- Front and sides of a signal column on a driverless truck's roof. It holds up a navigation laser that must not sway.
- Datum: z = 0 on the roof, y = 0 at the column's front face.
- At the bottom, two feet with outer faces 154 apart stand inside it, with M6 threads at y = 25, z = 15.
- A rear part closes it from y = 105 to 150, but for a hand hole 100 wide from z = 153 to 313, with a radio screwed over it. The laser's cap sits at z = 578.
- On the front: a 22 mm sounder at z = 312, and a floor lamp with M5 screws at z = 421 and 541 and its lead at z = 481.
- On both sides: a 22 mm beacon at y = 75, z = 486. On the right also a 22 mm push button at y = 75, z = 89.
- A fitter may pull on the top with 300 N.
- 40 a year, indoors.

Everything mounts on thin walls, so this is a sheet part: 3 mm DC01, laser-cut flat with all its holes, then folded twice into a channel 160 wide and 105 deep. The closing part is welded to its edges, and the pair is powder-coated.

An open channel would twist. Closed to 160 x 150 mm, the box has a section modulus of 87,000 mm³. A 300 N pull at 578 mm gives 173 N m, or 2 MPa, at the roof. At the rear part's hand hole the modulus falls to 51,000 mm³, and 128 N m give 2.5 MPa. The bending of the walls moves the top by less than 0.02 mm.

The 22 mm devices get 22.3 mm holes. The side holes lie at least 13 mm from the folds, whose outer radius is 8 mm, so bending doesn't pull them out of shape. The walls lie against the feet's outer faces, and the 6.6 mm holes there take screws from outside. The channel is 154 wide inside: over feet 154 apart, with both coated, it would be about 0.3 mm too tight, before any folding error. So the feet's designer is asked to weld them on 153 apart. That leaves 0.7 mm for folding error, and the screws draw the walls in. A wider channel would need a wider rear part too, which goes over the same feet.

The model, in CadQuery:

```python
"""Column. z = 0 is the roof. y counts from the truck's origin: the front face, y = 0 in the brief, is at y = -355 here."""

import cadquery as cq

ROOF_Z = 2131
ROOF_T = 6
ROOF_TOP = ROOF_Z + ROOF_T
PANEL_HOLE = 22.3
COLUMN_HALF, COLUMN_FRONT, COLUMN_BACK, COLUMN_SEAM, COLUMN_H, COLUMN_R, COLUMN_T = 80, -355, -205, -250, 578, 8, 3
COLUMN_Y = (COLUMN_FRONT + COLUMN_BACK) / 2
COLUMN_SCREWS = [(COLUMN_Y - 50, 15), (COLUMN_Y + 50, 15)]
SPOT_Z = 2618
SOUNDER_Z = 2449
BEACON_Z = 2623
RESET_Z = 2226
SPOT_SCREWS = [(0, -60), (0, 60)]
CLEAR = {3: 3.4, 4: 4.5, 5: 5.5, 6: 6.6, 8: 9, 10: 11, 12: 13.5, 16: 17.5}  # ISO 273 clearance holes


def block(half, front, radius):
    """A block from front to the seam, with its two front corners rounded."""
    return (
        cq.Workplane("XY", origin=(0, front, 0))
        .box(2 * half, COLUMN_SEAM - front, COLUMN_H, centered=(True, False, False))
        .edges("|Z and <Y")
        .fillet(radius)
    )


column = block(COLUMN_HALF, COLUMN_FRONT, COLUMN_R).cut(
    block(COLUMN_HALF - COLUMN_T, COLUMN_FRONT + COLUMN_T, COLUMN_R - COLUMN_T)
)

front = [(PANEL_HOLE, SOUNDER_Z), (16, SPOT_Z), *((CLEAR[5], SPOT_Z + z) for _, z in SPOT_SCREWS)]
for diameter, z in front:
    column = column.cut(
        cq.Workplane("XZ", origin=(0, COLUMN_FRONT, z - ROOF_TOP)).circle(diameter / 2).extrude(-COLUMN_T)
    )

for diameter, (y, z) in [(PANEL_HOLE, (COLUMN_Y, BEACON_Z - ROOF_TOP)), (CLEAR[6], COLUMN_SCREWS[0])]:
    column = column.cut(
        cq.Workplane("YZ", origin=(-COLUMN_HALF, y, z)).circle(diameter / 2).extrude(2 * COLUMN_HALF)
    )

column = column.cut(
    cq.Workplane("YZ", origin=(0, COLUMN_Y, RESET_Z - ROOF_TOP)).circle(PANEL_HOLE / 2).extrude(COLUMN_HALF)
)

result = column
```
